- Job: one of four supports under each base of a classroom model. Pupils fit it by hand, without glue, and it must stay on when the base is lifted.
- Base: 2.5 mm thick, underside 27.5 mm above the desk. It has a slot 13.92 x 2.42 mm, whose middle is 11 mm from the base's end. The leg may not stand out past that end.
- Lock: a flat key, 9 mm wide and 2.5 mm thick, is pushed through level, resting on the base's top face.
- Headroom above the base: 13 mm, under a circuit board.
- Load: 5 N downward, from a hand and the model's weight.
- Desks are dry but not always clean or flat.
- Quantity: 48,000 a year.

At 48,000 a year the leg must be cheap and quick to fit, so it is one flat outline lasered from 2.5 plywood, which also suits the slot's width.

The body is 20 wide and 27.5 high. That keeps it 1 mm inside the base's end and leaves a 3 mm shoulder on each side of the 14 mm tab to carry the base.

The tab rises 5.5 above the base, well under the 13 mm limit. Its eye is cut 0.08 under the key's 9 x 2.5 section and sits just above the base's top face, so the key locks the leg with hardly any slack. About 3 mm of wood remains over the eye and 2.5 beside it.

A notch 3 mm deep in the bottom edge leaves two small feet, so a crumb under the middle doesn't rock the leg. On their 16 mm², 5 N is only 0.3 MPa.

The part in CadQuery (millimetres):

```python
"""Leg, drawn flat: y points up, y = 0 is the base's underside, and the desk is at y = -27.5."""

import cadquery as cq

T = 2.5                       # basswood plywood
FIT = 0.08                    # slots are this much under their tabs: a push fit, set by a trial cut on each batch of sheet
DECK_TOP = 30
LEG_W = 20
LEG_H = DECK_TOP - T
LEG_TAB, LEG_TAB_H, LEG_NOTCH = 14, 5.5, (9, 3)
KEY_W = 9


def mirrored(*right_half):
    """The corners of a symmetric outline, from those of its right half."""
    return [*right_half, *[(-x, y) for x, y in reversed(right_half) if x]]


notch_top = (0, -LEG_H + LEG_NOTCH[1] + 1)

piece = (
    cq.Workplane("XY")
    .polyline(mirrored(notch_top, (LEG_NOTCH[0] / 2, -LEG_H), (LEG_W / 2, -LEG_H),
                       (LEG_W / 2, 0), (LEG_TAB / 2, 0), (LEG_TAB / 2, T + LEG_TAB_H)))
    .close()
    .extrude(T)
)

# round the notch's top, the notch's mouth, the feet and the tab
piece = piece.edges(cq.selectors.NearestToPointSelector((*notch_top, T / 2))).fillet(3)
piece = piece.edges("|Z and <Y").edges("not (<X or >X)").fillet(2)
piece = piece.edges("|Z and <Y").edges("<X or >X").fillet(1.5)
piece = piece.edges("|Z and >Y").fillet(1.5)

slot = cq.Workplane("XY").center(0, 1.5 * T).rect(KEY_W - FIT, T - FIT).extrude(T)

result = piece.cut(slot)
```
